- Carries beer up from near the bottom of a 5 litre keg to a plastic head in its bung.
- Datum: top of the bung seal, z = 0, on the keg's axis.
- Head: socket 5.92 mm across, open at z −16, with a shoulder at z −1.
- A soft hose, 5 mm bore and 8 mm outside, is pushed 12 mm onto the lower end and reaches on to the floor.
- The keg's inside floor lies at z −266 in a 280 mm keg and at z −236 in a 250 mm one. The rigid part must touch neither, and the hose needs room to bend aside in the shorter keg.
- Flow: at least 0.5 L/min. Pressure inside and outside is nearly the same.
- Beer contact, rinsed after each keg; 30,000 a year.

Stainless 304 tube, 6 mm outside with a 1 mm wall, needs only sawing to length, deburring at both ends, facing at the top and a knurl from 9 to 14 mm below it, which leaves the upper end plain to seal in the socket. It is safe with beer and stays straight when the user pushes it through the bung.

The outside follows from the socket: 0.08 mm of press fit, with the end against the shoulder at z −1. The same 6 mm stretches the 5 mm hose enough to hold it. The 4 mm bore passes 0.5 L/min at 0.66 m/s, which costs little pressure.

Length is the real choice. At 190 mm the tube ends at z −191. That leaves 45 mm above the floor of the shortest keg, where the hose can bend aside, and 75 mm in the tallest, which the hose bridges. A tube that reached the floor of the tall keg would strike that of the short one 30 mm too early.

The model, in FreeCAD:

```python
"""Spear. z = 0 is its upper end, 1 mm below the top of the bung seal. The knurl isn't drawn."""

import FreeCAD as App
import Part
from FreeCAD import Vector

SPEAR_D = 6
SPEAR_WALL = 1
SPEAR_L = 190

bottom = Vector(0, 0, -SPEAR_L)
outer = Part.makeCylinder(SPEAR_D / 2, SPEAR_L, bottom)
bore = Part.makeCylinder(SPEAR_D / 2 - SPEAR_WALL, SPEAR_L, bottom)

result = outer.cut(bore)
Part.show(result)
```
